When our carrier robot picks up a load, its body settles on the noses of two suspension rockers. Design the cushion between them.

Measure from the rocker's pivot axis. The cushion sits on a steel plate, 16 mm above the axis. A steel beam crosses above, with its underside at 32.3 mm; it covers 95 to 125 mm ahead of the axis. With the rocker level there must be a gap. The nose has to rise by 2 degrees before the two touch.

The rocker's side plates leave 51 mm between them, and the beam ends 3 mm short of the outer one. One screw end stands 1 mm out of the plate, 129 mm ahead of the axis and 15 mm from the inner side plate.

The worst load is 1.3 kN, with each pick-up bringing a soft blow. Some oil from the floor is likely. 800 a year.

The thickness follows from the travel. Plate and beam are 16.3 mm apart, and at 2 degrees the pad's front edge, 123 mm ahead of the pivot, rises by 4.3 mm. That leaves 12 mm of rubber.

In plan the pad measures 40 x 26 mm. The 26 mm lie along the robot, under the beam's 30, so nearly the whole face is in use; the front edge also stays clear of the screw end. Across, 40 mm fit between the side plates and under the beam. A load of 1.3 kN then presses with about 1.3 MPa, which is modest for solid rubber.

NBR stands oil. The pad is a flat shape with R4 corners, so it is cut from 12 mm sheet on a steel-rule die and bonded to the plate.

The part in FreeCAD (millimetres):

```python
"""Rest pad. The origin is the middle of its bonded face: 110 mm ahead of the pivot axis, 16 mm above it,
and midway between the side plates. x runs across the robot, z up."""

import FreeCAD as App
import Part
from FreeCAD import Vector

REST_PAD = (40, 26, 12)

length, width, height = REST_PAD

pad = Part.makeBox(length, width, height, Vector(-length / 2, -width / 2, 0))
upright = [e for e in pad.Edges if abs(e.CenterOfMass.z - height / 2) < 1e-6]
pad = pad.makeFillet(4, upright)

result = pad
Part.show(result)
```
